The raised nose of a robotic mower houses its camera; x runs rearward from the drive axle, heights from the lawn. It stands on a deck that climbs from height 166 at x -200 to 221 at x -52 and then runs level, on four posts with screws from below and an O-ring in a recess 7.8 mm wide in each top, which a blind boss must cover to keep water out of the body, at x -124, 24 mm to each side, height 232, and x -58, 27 mm, height 224; side panels begin 47 mm from the centre line. A window plate 2.5 mm thick, carrying the camera, closes the underside from x -234, height 232, down to the deck at x -160, height 181, and the camera's plug must be reachable from above through a cover 83 x 59 mm and 1.5 mm thick, with a 14 mm wide hook at each end, the rear one freed by a finger; the tip may strike a wall with 106 N, in sun and rain, on 60,000 mowers a year.

The nose is a shell of 3 mm, injection moulded in PC-ABS, which is tough enough for knocks and takes paint; the silver paint also keeps the sun off the plastic. Flat facets rise to 265 mm, which gives the camera depth behind its window. The front underside is left open and stands back by 2.5 mm, so the window lies flush.

The lower edge follows the deck with a gap of 0.3 mm. Four blind bosses meet the posts, and no screw shows. A blow at the tip is almost level with them, so it mostly shears the screws: 106 / 4 = 27 N each.

On top, a recess 1.2 mm deep takes the cover, and an opening of 56 x 44 mm below it gives access to the plug. Behind the recess, a finger pocket slopes down to 9 mm at the cover's edge. The rear hook catches under the pocket's floor, where a fingertip can push it forward and free.

The part in CadQuery (millimetres):

```python
"""Nose."""

import math
import cadquery as cq


def both(points):
    """Places on the right, and their twins on the left."""
    return [*points, *[(x, -y, *rest) for x, y, *rest in reversed(points)]]


def rect(x0, x1, y0, y1, r=0):
    """Corners of a rectangle, each with its radius."""
    return [(x0, y0, r), (x1, y0, r), (x1, y1, r), (x0, y1, r)]


def centred(x, y, length, width, r=0):
    return rect(x - length / 2, x + length / 2, y - width / 2, y + width / 2, r)


WALL = 3
THIN = 2.5
DRAFT = 1
RIB_DRAFT = 0.6
GAP = 0.3  # between covers
FAR = 500  # beyond every piece
PILOT = {2.9: 2.3, 3.5: 2.8, 4.2: 3.3}
LARGE = 4.2
SEALED_BOSS_D = 9.6
SKIRT_EDGE_Z = 168
LEDGE_Z = 216
DECK_Z = 221
BONNET_FOOT, BONNET_TOP = (-200, 161), (-52, LEDGE_Z)
DECK_SIDE_VIEW = [(-200, 0), (-200, BONNET_FOOT[1] + 5), (BONNET_TOP[0], DECK_Z, 30), (FAR, DECK_Z), (FAR, 0)]
NOSE_SCREWS = both([(-124, 24, 232), (-58, 27, 224)])
NOSE_TIP, NOSE_BROW, NOSE_TAIL, NOSE_ROOT = (-234, 232), (-212, 265), (-32, 234), (-167, 186)
NOSE_COVER = both([(-205, 18, 4), (-196, 27, 4), (-160, 29.5, 60), (-132, 29.5, 6), (-122, 18, 6)])
COVER_RECESS = [(x, y + math.copysign(0.4, y) * (abs(y) > 29), r) for x, y, r in NOSE_COVER]  # wider along the sides, where the cover's gate is cut
NOSE_OPENING = rect(-196, -140, -22, 22, 5)  # under the cover, for the camera's plug and screws
NOSE_POCKET, NOSE_RAMP, NOSE_COVER_T = [(-126, -15, 4), (-78, -21, 4), (-78, 21, 4), (-126, 15, 4)], [(-122, -9), (-84, 0)], 1.2  # the finger pocket slopes down to the cover's latch
COVER_HOOK_W = 14
COVER_CATCH_Z = -9
NOSE_DIMPLES, NOSE_DIMPLE_D = both([(-48, 22)]), 7
WINDOW_T = 2.5


def outline(points, inset=0):
    """Wire of a polygon of (x, y, corner radius), moved inward by inset."""
    corners = [(cq.Vector(p[0], p[1], 0), p[2] if len(p) > 2 else 0) for p in points]
    if sum(a.cross(b).z for (a, _), (b, _) in zip(corners, corners[1:] + corners[:1])) < 0:
        corners.reverse()
    bends = []
    for k, (p, r) in enumerate(corners):
        come = (p - corners[k - 1][0]).normalized()
        go = (corners[(k + 1) % len(corners)][0] - p).normalized()
        left = cq.Vector(-come.y - go.y, come.x + go.x, 0).normalized()
        half = math.atan2(come.cross(go).z, come.dot(go)) / 2
        side = math.copysign(1, half)
        p, r = p + left * (inset / math.cos(half)), r and max(r - side * inset, 0.4)
        reach = r * math.tan(abs(half))
        bends.append((p - come * reach, p + left * (side * r * (1 / math.cos(half) - 1)), p + go * reach))
    edges = []
    for (start, middle, end), (following, _, _) in zip(bends, bends[1:] + bends[:1]):
        if (end - start).Length > 1e-6:
            edges.append(cq.Edge.makeThreePointArc(start, middle, end))
        if (following - end).Length > 1e-6:
            edges.append(cq.Edge.makeLine(end, following))
    return cq.Wire.assembleEdges(edges)


def taper(height, draft=DRAFT):
    return abs(height) * math.tan(math.radians(draft))


def prism(points, z0, z1, draft=DRAFT, inset=0, on=cq.Plane.named("XY")):
    """A drafted extrusion: the outline stands at z0 and narrows toward z1."""
    base = outline(points, inset).moved(cq.Location((0, 0, z0)))
    if draft:
        end = outline(points, inset + taper(z1 - z0, draft)).moved(cq.Location((0, 0, z1)))
        body = cq.Solid.makeLoft([base, end], True)
    else:
        body = cq.Solid.extrudeLinear(base, [], cq.Vector(0, 0, z1 - z0))
    return cq.Workplane(obj=body.moved(cq.Location(on)))


def across(points, inset=0):
    """A side view, drawn straight across."""
    return prism(points, FAR, -FAR, 0, inset, cq.Plane.named("XZ"))


def post(at, d, z0, z1, draft, on=cq.Plane.named("XY")):
    """A round post or hole: d across at z0, narrowing toward z1."""
    cone = cq.Solid.makeCone(d / 2, d / 2 - taper(z1 - z0, draft), z1 - z0, cq.Vector(at[0], at[1], z0))
    return cq.Workplane(obj=cone.moved(cq.Location(on)))


def cored_bosses(places, screw, root):
    """Bosses on (x, y, seat) whose holes run on to the wall."""
    return [post(p, SEALED_BOSS_D, p[2], root, -RIB_DRAFT).cut(post(p, PILOT[screw], p[2], root, RIB_DRAFT)) for p in places]


def facet(a, b, c, toward=(0, 0, 1)):
    """The plane through three points, facing that way."""
    a, b, c = cq.Vector(a), cq.Vector(b), cq.Vector(c)
    normal = (b - a).cross(c - a)
    return cq.Plane(a, None, normal if normal.dot(cq.Vector(toward)) > 0 else normal * -1)


def slope(a, b, toward=(0, 0, 1)):
    """The plane through two points of a side view."""
    return facet((a[0], 0, a[1]), (b[0], 0, b[1]), (a[0], 1, a[1]), toward)


def cut(body, *tools):
    for tool in tools:
        body = body.cut(tool)
    return body


def trim(body, *planes, wall=0):
    """Takes off what lies in front of each plane, and a wall's thickness more."""
    for plane in planes:
        body = body.cut(cq.Workplane(plane).workplane(offset=-wall).rect(4 * FAR, 4 * FAR).extrude(2 * FAR))
    return body


NOSE_TOP, NOSE_UNDER = slope(NOSE_BROW, NOSE_TAIL), slope(NOSE_TIP, NOSE_ROOT, (0, 0, -1))
NOSE_FACETS = [NOSE_TOP, slope(NOSE_TIP, NOSE_BROW), slope(NOSE_TAIL, (NOSE_TAIL[0] + 6, DECK_Z)),
               *[facet((-167, s * 41, 186), (-38, s * 41, 233), (-196, s * 34, 262)) for s in (-1, 1)],
               *[facet((-234, s * 23, 232), (-212, s * 22, 265), (-219, s * 36, 226)) for s in (-1, 1)]]
ON_NOSE = cq.Plane(
    (0, 0, NOSE_BROW[1] + (NOSE_TAIL[1] - NOSE_BROW[1]) * NOSE_BROW[0] / (NOSE_BROW[0] - NOSE_TAIL[0])),
    (NOSE_TAIL[0] - NOSE_BROW[0], 0, NOSE_TAIL[1] - NOSE_BROW[1]),
    NOSE_TOP.zDir,
)


def place_on_nose(body):
    return cq.Workplane(obj=body.val().moved(cq.Location(ON_NOSE)))


def nose_form(wall):
    form = trim(prism(rect(-300, 0, -80, 80), SKIRT_EDGE_Z, 300, 0), *NOSE_FACETS, wall=wall)
    return form.edges().filter(lambda e: e.BoundingBox().zmax > DECK_Z).fillet(4 - wall)


COVER_ENDS = (NOSE_COVER[0][0], NOSE_COVER[4][0])  # where its hooks hang
POCKET_FLOOR = slope(*NOSE_RAMP, (0, 0, -1))


def finger_pocket(wall):
    return place_on_nose(trim(prism(NOSE_POCKET, 1, -16, 20, -wall), POCKET_FLOOR, wall=-wall))


front, rear = COVER_ENDS
catch = across(
    [(front + 1, 0), (front + 1, COVER_CATCH_Z), (front - 2.2, COVER_CATCH_Z), (front - 4.6, 0)]
).intersect(prism(centred(front, 0, 20, COVER_HOOK_W), 0, COVER_CATCH_Z - 1))

room = cut(
    nose_form(WALL),
    finger_pocket(THIN),
    place_on_nose(catch),
    *cored_bosses(NOSE_SCREWS, LARGE, 270),
)

nose = cut(nose_form(0), across(DECK_SIDE_VIEW, -GAP), room)
nose = trim(nose, NOSE_UNDER, wall=WINDOW_T)
nose = trim(nose, cq.Plane.named("YZ", (NOSE_TAIL[0] + 5.2, 0, 0)))
nose = cut(
    nose,
    prism(COVER_RECESS, -NOSE_COVER_T, 1, -15, -0.1, ON_NOSE),
    finger_pocket(0),
    prism(NOSE_OPENING, -WALL - 0.5, 1, -15, 0, ON_NOSE),
    *[post(p, NOSE_DIMPLE_D, -0.6, 1, -30, ON_NOSE) for p in NOSE_DIMPLES],
)
nose = cut(
    nose,
    prism(centred(front + 10, 0, 20, COVER_HOOK_W + 2 * GAP), 1, -14, -RIB_DRAFT, -0.1, ON_NOSE),
    prism(centred(rear - 12, 0, 24, COVER_HOOK_W + 2 * GAP), -14, 1, -RIB_DRAFT, -0.15, ON_NOSE),
)  # for the cover's hooks

result = nose
```
